In a hand-operated collet closer, this part slides 9 mm forward and presses twelve 10 mm balls inwards by 2.2 mm from a centre radius of 25.4 mm; most of that is slack, and only the last 0.25 mm is under load, about 300 N a ball. It turns with the spindle while two fixed 12 mm rollers, 4.8 mm long and reaching in to 32.8 mm radius, push it with up to 2 kN together; open, they stand 1.2 mm behind the balls' plane. It is guided on a 60.72 mm boss ahead of the balls, has 76 mm of room outside, and must stay shut when the hand lets go. Grease and coolant reach it; 1,200 a year.

Slack and squeeze want different slopes, so the bore has two: 35° over the first 1.95 mm of ball travel, then 4° for the last 0.25 mm, where the force is. A single even ramp would lie near 14° and push back much harder.

Behind the crest the bore widens again by 0.12 mm on diameter. At full stroke the balls lie about 1 mm past the crest, so their pressure holds the sleeve shut.

The mouth is 60.8 mm, 0.08 mm over the guiding boss. Outside, at 72 mm, a groove 12.3 mm wide gives the rollers 0.3 mm of play. Its floor is 64.8 mm across, which clears their ends by 0.4 mm and leaves 2 mm of wall over the mouth. Balls and rollers would dent soft steel, so 20MnCr5 is turned, case-hardened 0.6 mm deep to 60 HRC and ground.

The model, in CadQuery:

```python
"""Cam sleeve, drawn open: z points forward along the spindle's axis, and the balls' plane lies at z = 25."""

import cadquery as cq
import math

PIVOT_S = 36.5
FORK_ARM = 34
DOWEL_ANGLE = 22
ROLLER_D = 12
ROLLER_PLAY = 0.3
DOWEL_AT = (FORK_ARM * math.cos(math.radians(DOWEL_ANGLE)), FORK_ARM * math.sin(math.radians(DOWEL_ANGLE)))
BALL_D = 10
BALL_S = 25
BALL_R = 25.4
BALL_TRAVEL = 2.2
SLEEVE_D, SLEEVE_S, SLEEVE_L = 72, 13, 19
SLEEVE_MOUTH = 2 * BALL_R + BALL_D
SLEEVE_LAND = SLEEVE_MOUTH - 2 * BALL_TRAVEL
TAKE_UP, SQUEEZE, SQUEEZE_RISE = 35, 4, 0.25  # a steep slope takes up the slack, a flat one grips
OVER_CENTRE = 0.12  # the bore widens behind the crest, so the balls keep the sleeve shut
RAMP_S = BALL_S - BALL_D / 2 * math.tan(math.radians(TAKE_UP / 2))
KNEE_S = RAMP_S - (BALL_TRAVEL - SQUEEZE_RISE) / math.tan(math.radians(TAKE_UP))
RAMP = [(SLEEVE_LAND + OVER_CENTRE, SLEEVE_S + 0.5),
        (SLEEVE_LAND, KNEE_S - SQUEEZE_RISE / math.tan(math.radians(SQUEEZE))),
        (SLEEVE_LAND + 2 * SQUEEZE_RISE, KNEE_S), (SLEEVE_MOUTH, RAMP_S)]
FORK_GROOVE_D = 64.8
FORK_GROOVE_Z = PIVOT_S - DOWEL_AT[1] - (ROLLER_D + ROLLER_PLAY) / 2
FORK_GROOVE_WIDTH = ROLLER_D + ROLLER_PLAY


def turned(*points):
    """Revolves a half section through corners (diameter, z)."""
    return (
        cq.Workplane("XZ")
        .polyline([(d / 2, z) for d, z in points])
        .close()
        .revolve(360, (0, 0, 0), (0, 1, 0))
    )


def ring(outer, bore, length, at=(0, 0, 0)):
    return cq.Workplane("XY", origin=at).circle(outer / 2).circle(bore / 2).extrude(length)


front = SLEEVE_S + SLEEVE_L
sleeve = turned((SLEEVE_LAND + 1.2, SLEEVE_S), (SLEEVE_D, SLEEVE_S), (SLEEVE_D, front),
                (SLEEVE_MOUTH, front), *reversed(RAMP))
sleeve = sleeve.faces("<Z").edges(cq.selectors.RadiusNthSelector(-1)).chamfer(1)
sleeve = sleeve.faces(">Z").edges(cq.selectors.RadiusNthSelector(-1)).chamfer(0.4)
sleeve = sleeve.faces(">Z").edges(cq.selectors.RadiusNthSelector(0)).chamfer(0.3)
sleeve = sleeve.cut(ring(FORK_GROOVE_D + 10, FORK_GROOVE_D, FORK_GROOVE_WIDTH, (0, 0, FORK_GROOVE_Z)))

result = sleeve
```
